- Carries the lever's pivot on the lower end of a lubrication pump's tank.
- Datum: the tank's flat seat and the cylinder's axis.
- Tank: spigot 32 mm wide, 3 mm high; M5 holes at ±19.2 mm, 14.0 mm forward, and ±14.6 mm, 18.7 mm back. Screw heads 8.5 mm.
- Pivot pin: 8 mm, 19 mm from the seat, 13 mm forward; its clips sit 28 mm apart.
- Cam block: 16 mm wide and thick. Its nose meets a 12 mm plunger tail on the axis and dips to 2 mm from the seat. At rest its shank leans 12.5° toward the tank and needs a stop.
- Sheet cover over this part: 57.6 mm inside for 25 mm, narrowing to 30 mm at its floor, 37.3 mm from the seat. Its M3 screw enters 11.5 mm to one side of the axis.
- Pin load: up to 1,925 N away from the tank.
- 10,000 yearly; splash, chips.

Flange, two cheeks and a post all rise in one direction, so one die casting in A380 gives them together. Casting draft would leave the cheeks' inner faces out of parallel, so the slot between them is milled to 16.2 mm, 0.1 mm clear on each side of the block. The pivot holes are reamed in line.

Each cheek is about 5.6 mm thick at the pin. The worst pull bears on them with 1,925 / (2 × 5.6 × 8) = 21 MPa, low for this alloy. The front pair of screws lies only 1 mm from the pivot's plane, so they take most of that pull directly.

The 7 mm flange has a recess over the tank's spigot, which centres it. An 18 x 30.5 mm opening lets the plunger's tail and the cam's nose through.

A small pad, sloped at 12.5°, meets the shank squarely at rest. The post stands 37.3 mm high, so the cover's floor lands on it and its screw has a thread there.

The part in FreeCAD (millimetres):

```python
"""Pump head, drawn upside down: z = 0 is the tank's seat, z points away from the tank and y forward."""

from math import cos, radians, sin, tan
import FreeCAD as App
import Part
from FreeCAD import Vector

PAD_H, SPIGOT_D, SPIGOT_H = 0.5, 32, 3  # seat of the pump head
HEAD_PCD = 47.5
HEAD_SCREW_ANGLES = (36, 144, 232, 308)
M3_CORE = 2.5
M3_DEPTH = 8.5
M3_THREAD_L = 7
DRILL_TIP = 118
HEAD_D, HEAD_T, HEAD_DRAFT, HEAD_HOLE, RECESS_PLAY = 57.3, 7, 3, 5.5, 0.2
CHEEKS_W, CHEEK_R, CHEEK_HEEL, CHEEK_DRAFT, SLOT_W, SLOT_FLOOR = 28, 8, 8, 1.5, 16.2, 8.5
OPENING_W, OPENING_Y = 18, (-10, 20.5)
STOP_W, STOP_Y = 13, (23.5, 26.5)
PIVOT_AT = 19.5
PIVOT_RISE = 13
PIVOT_HOLE = 8
CUP_T = 1.21
CUP_L = 38.5
POST_AT, POST_D = 11.5, 6.5  # the cover is screwed from below onto a post of the pump head
BLOCK = 16
REST = 12.5


def slope(angle):
    return tan(radians(angle))


def polar(r, angle):
    return r * cos(radians(angle)), r * sin(radians(angle))


HEAD_SCREWS = [polar(HEAD_PCD / 2, angle) for angle in HEAD_SCREW_ANGLES]
POST_H = CUP_L - CUP_T


def face(points):
    return Part.Face(Part.makePolygon(points + points[:1]))


def prism_x(corners, half):
    """A profile of corners (y, z), extruded by half to each side of x = 0."""
    return face([Vector(-half, y, z) for y, z in corners]).extrude(Vector(2 * half, 0, 0))


def trapezoid_y(w0, z0, w1, z1):
    """A bar along y, w0 wide at z0 and w1 wide at z1."""
    corners = [(-w0 / 2, z0), (w0 / 2, z0), (w1 / 2, z1), (-w1 / 2, z1)]
    return face([Vector(x, -HEAD_D, z) for x, z in corners]).extrude(Vector(0, 2 * HEAD_D, 0))


def rounded_rectangle(w, y0, y1, r, z):
    x = w / 2 - r
    centres = [(x, y1 - r), (-x, y1 - r), (-x, y0 + r), (x, y0 + r)]
    arcs = [
        Part.makeCircle(r, Vector(cx, cy, z), Vector(0, 0, 1), 90 * i, 90 * i + 90)
        for i, (cx, cy) in enumerate(centres)
    ]
    lines = [
        Part.makeLine(a.Vertexes[-1].Point, b.Vertexes[0].Point)
        for a, b in zip(arcs, arcs[1:] + arcs[:1])
    ]
    return Part.Wire([edge for pair in zip(arcs, lines) for edge in pair])


def drilled(d, depth, thread_d, thread_l, tip=DRILL_TIP):
    """A blind hole down from z = 0, with its thread at the major diameter."""
    corners = [
        (0, 0),
        (thread_d / 2, 0),
        (thread_d / 2, -thread_l),
        (d / 2, -thread_l),
        (d / 2, -depth),
        (0, -depth - d / 2 * slope(90 - tip / 2)),
    ]
    return face([Vector(x, 0, z) for x, z in corners]).revolve(Vector(0, 0, 0), Vector(0, 0, 1), 360)


def head_opening():
    """The way for plunger tail and cam nose through the flange."""
    inset = SLOT_FLOOR * slope(HEAD_DRAFT)
    y0, y1 = OPENING_Y
    return Part.makeLoft([
        rounded_rectangle(OPENING_W, y0, y1, 2, 0),
        rounded_rectangle(OPENING_W - 2 * inset, y0 + inset, y1 - inset, 2 - inset, SLOT_FLOOR),
    ], True, True)


def head_casting():
    pivot = PIVOT_AT - PAD_H
    top, front = pivot + CHEEK_R, PIVOT_RISE + CHEEK_R
    flank = [(y, pivot - BLOCK / 2 / cos(radians(REST)) - (y - PIVOT_RISE) * slope(REST)) for y in STOP_Y]

    head = prism_x([(-CHEEK_HEEL, HEAD_T), (front + 1, HEAD_T), (front, top), (PIVOT_RISE - CHEEK_R + 2, top)], CHEEKS_W)
    head = head.makeFillet(CHEEK_R - 1, [
        e for e in head.Edges
        if abs(e.CenterOfMass.z - top) < 0.01 and e.Length > CHEEKS_W
    ])
    head = head.common(trapezoid_y(CHEEKS_W, HEAD_T, CHEEKS_W - 2 * top * slope(CHEEK_DRAFT), HEAD_T + top))
    slot_w = SLOT_W - 0.6
    head = head.cut(trapezoid_y(slot_w - 2 * (top - HEAD_T) * slope(CHEEK_DRAFT), HEAD_T, slot_w, top))

    post = Part.makeCone(POST_D / 2 + POST_H * slope(CHEEK_DRAFT), POST_D / 2, POST_H, Vector(POST_AT, 0, 0))
    flange = Part.makeCone(HEAD_D / 2, HEAD_D / 2 - HEAD_T * slope(HEAD_DRAFT), HEAD_T)
    head = head.fuse(post).removeSplitter().fuse(flange).removeSplitter()

    # foot of the cheeks and the post on the flange
    head = head.makeFillet(0.8, [
        e for e in head.Edges
        if all(abs(v.Z - HEAD_T) < 0.001 for v in e.Vertexes)
        and abs(e.CenterOfMass.z - HEAD_T) < 0.001
        and e.Length < HEAD_D
    ])

    stop = prism_x([(STOP_Y[0] - 0.2, HEAD_T), (STOP_Y[1] + 0.2, HEAD_T), flank[1], flank[0]], STOP_W / 2)  # the lever's rest
    head = head.fuse(stop).removeSplitter()
    head = head.cut(head_opening())
    head = head.cut(Part.makeCone(SPIGOT_D / 2 + RECESS_PLAY + 0.1, SPIGOT_D / 2 + RECESS_PLAY - 0.1, SPIGOT_H + RECESS_PLAY))
    for x, y in HEAD_SCREWS:
        head = head.cut(Part.makeCone(HEAD_HOLE / 2 + 0.4, HEAD_HOLE / 2, HEAD_T, Vector(x, y, 0)))
    return head


head = head_casting()
head = head.cut(Part.makeBox(SLOT_W, HEAD_D, CUP_L, Vector(-SLOT_W / 2, -HEAD_D / 2, SLOT_FLOOR)))
head = head.cut(Part.makeCylinder(PIVOT_HOLE / 2, CHEEKS_W, Vector(-CHEEKS_W / 2, PIVOT_RISE, PIVOT_AT - PAD_H), Vector(1, 0, 0)))
head = head.cut(drilled(M3_CORE, M3_DEPTH, 3, M3_THREAD_L).translated(Vector(POST_AT, 0, POST_H)))

result = head.removeSplitter()
Part.show(result)
```
